A drawout circuit breaker must be earthed from before its disconnected position all the way in. Design the fixed contact: 3,000 a year, indoors, −5 to 40 °C.

Datum: x from the cradle's middle, y from its front, z from the floor.

- Breaker's foot: flat steel, underside z = 49, x 110 to 140. It covers y 150 to 262 connected and 100 to 212 disconnected, and arrives from the front. Press on it with about 80 N.
- Cradle side: inner face x = 161.6, with two M6 studs at y 238 and 274, z 35, weld flanges 7.5 mm across.
- Panel earth: M8 screw at y 219, z 33. Carry its captive nut, hole 10.5 mm. Removing this screw must not loosen the contact.

Room: a window in the pan's wall, y 201 to 286, sill z 19.5. Behind y 203, racking gear passes above z 37, x 148 to 154, and above z 70 over the studs. Ahead of y 203, its arm and link fill x 148 to 161 and reach down to z 9.

Chromium-zirconium copper is used because this one piece must both conduct and stay springy. It is laser-cut from 1.9 mm age-hardened strip, bent and tinned. The leaf is 30 mm wide, which gives 57 mm² of section.

A tab lies on the cradle's side and runs back over both studs. They hold the contact, so the panel's earth screw can come out without loosening it. The stud holes are 7.8 mm, so the tab lies flat over the weld flanges.

From the tab a web runs inward at z = 21.5, under the racking gear. The leaf then rises forward to a flat crest at y 155 to 165. When disconnected, the breaker's foot already reaches y = 212, so it has been touching for more than 47 mm. The leaf's front end drops 7 mm, so the arriving foot presses it down.

The leaf is bent 2.5° further than it sits, for an estimated 80 N, to be tested.

CAD program (build123d, mm):

```python
"""Earth contact."""

import math
from functools import partial
from build123d import *

GA14 = 1.9
GA11 = 3.04
GA10 = 3.42
CLINCH = {3: (4.2, 6.3, 1.5), 4: (5.4, 7.9, 2), 5: (6.4, 8.7, 2), 8: (10.5, 12.7, 5.5)}  # hole, outside, height
SIDE_X = 165
SIDE_IN = SIDE_X - GA10
EARTH_AT = (219, 33)
EARTH_STUDS, EARTH_STUD_FLANGE = [(238, 35), (274, 35)], 7.5
EARTH_WIDTH = 30
EARTH_WEB_Z = 21.5
EARTH_CREST_Y = 160
SKID_X = 110
BODY_Z0 = 52


def polar(r, angle, about=(0, 0)):
    return (about[0] + r * math.cos(math.radians(angle)), about[1] + r * math.sin(math.radians(angle)))


def heading(a, b):
    return math.degrees(math.atan2(b[1] - a[1], b[0] - a[0]))


def outline(*corners):
    """A polygon; a third number rounds that corner."""
    points = [c[:2] for c in corners]
    if sum(a[0] * b[1] - b[0] * a[1] for a, b in zip(points, points[1:] + points[:1])) < 0:
        points.reverse()
    with BuildSketch() as s:
        Polygon(*points, align=None)
        for radius in sorted({c[2] for c in corners if len(c) > 2 and c[2]}):
            wanted = [c[:2] for c in corners if c[2:] == (radius,)]
            fillet([v for v in s.vertices() if any(math.dist((v.X, v.Y), p) < 1e-5 for p in wanted)], radius)
    return s.sketch


def disc(centre, d):
    with BuildSketch() as s:
        with Locations(centre):
            Circle(d / 2)
    return s.sketch


def folded(t, r, *path):
    """The edge of a sheet of thickness t along a middle line, bent with inner radius r."""
    ways = [heading(a, b) for a, b in zip(path, path[1:])]
    left, right = [], []
    for p, before, after in zip(path, ways[:1] + ways, ways + ways[-1:]):
        turn = (after - before + 180) % 360 - 180
        reach = t / 2 / math.cos(math.radians(turn / 2))
        radii = (0, 0) if abs(turn) < 1e-6 else (r, r + t) if turn > 0 else (r + t, r)
        left.append((*polar(reach, before + turn / 2 + 90, p), radii[0]))
        right.append((*polar(reach, before + turn / 2 - 90, p), radii[1]))
    return outline(*left, *right[::-1])


PLANES = {"x": (Plane.YZ, 1), "y": (Plane.XZ, -1), "z": (Plane.XY, 1)}


def pad(axis, start, end, *sketches, taper=0, mode=Mode.ADD):
    """Extrudes sketches along an axis from start to end; with taper they narrow on the way."""
    plane, sign = PLANES[axis]
    base, length = plane.offset(sign * start), sign * (end - start)
    solids = []
    for face in (f for s in sketches for f in s.faces()):
        solid = Solid.extrude(base * face, base.z_dir * length)
        if taper:
            walls = [f for f in solid.faces() if abs(f.normal_at().dot(base.z_dir)) < 0.5]
            solid = solid.draft(walls, base, math.copysign(1, length) * taper)
        solids.append(solid)
    add(solids, mode=mode)


cut = partial(pad, mode=Mode.SUBTRACT)


def holes(axis, start, end, d, centres, taper=0):
    cut(axis, start, end, *[disc(c, d) for c in centres], taper=taper)


(y, z), half, web = EARTH_AT, EARTH_WIDTH / 2, EARTH_WEB_Z
root, crest, top = SIDE_IN - GA14 / 2, EARTH_CREST_Y, BODY_Z0 - GA11 - GA14 / 2
with BuildPart() as p:
    pad("y", y - half, y + half, folded(GA14, 2, (root, z + 12), (root, web), (SKID_X, web)))
    pad("x", SKID_X, SKID_X + EARTH_WIDTH, folded(GA14, 4, (y, web), (y - half - 4, web), (crest + 5, top), (crest - 5, top), (crest - 16, top - 7)))
    pad("x", SIDE_IN - GA14, SIDE_IN, outline((y, web + 5), (EARTH_STUDS[1][0] + 9, web + 5, 3), (EARTH_STUDS[1][0] + 9, z + 12, 3), (y, z + 12)))
    holes("x", SIDE_IN - GA14, SIDE_IN, CLINCH[8][0], [EARTH_AT])
    holes("x", SIDE_IN - GA14, SIDE_IN, EARTH_STUD_FLANGE + 0.3, EARTH_STUDS)

result = p.part
```
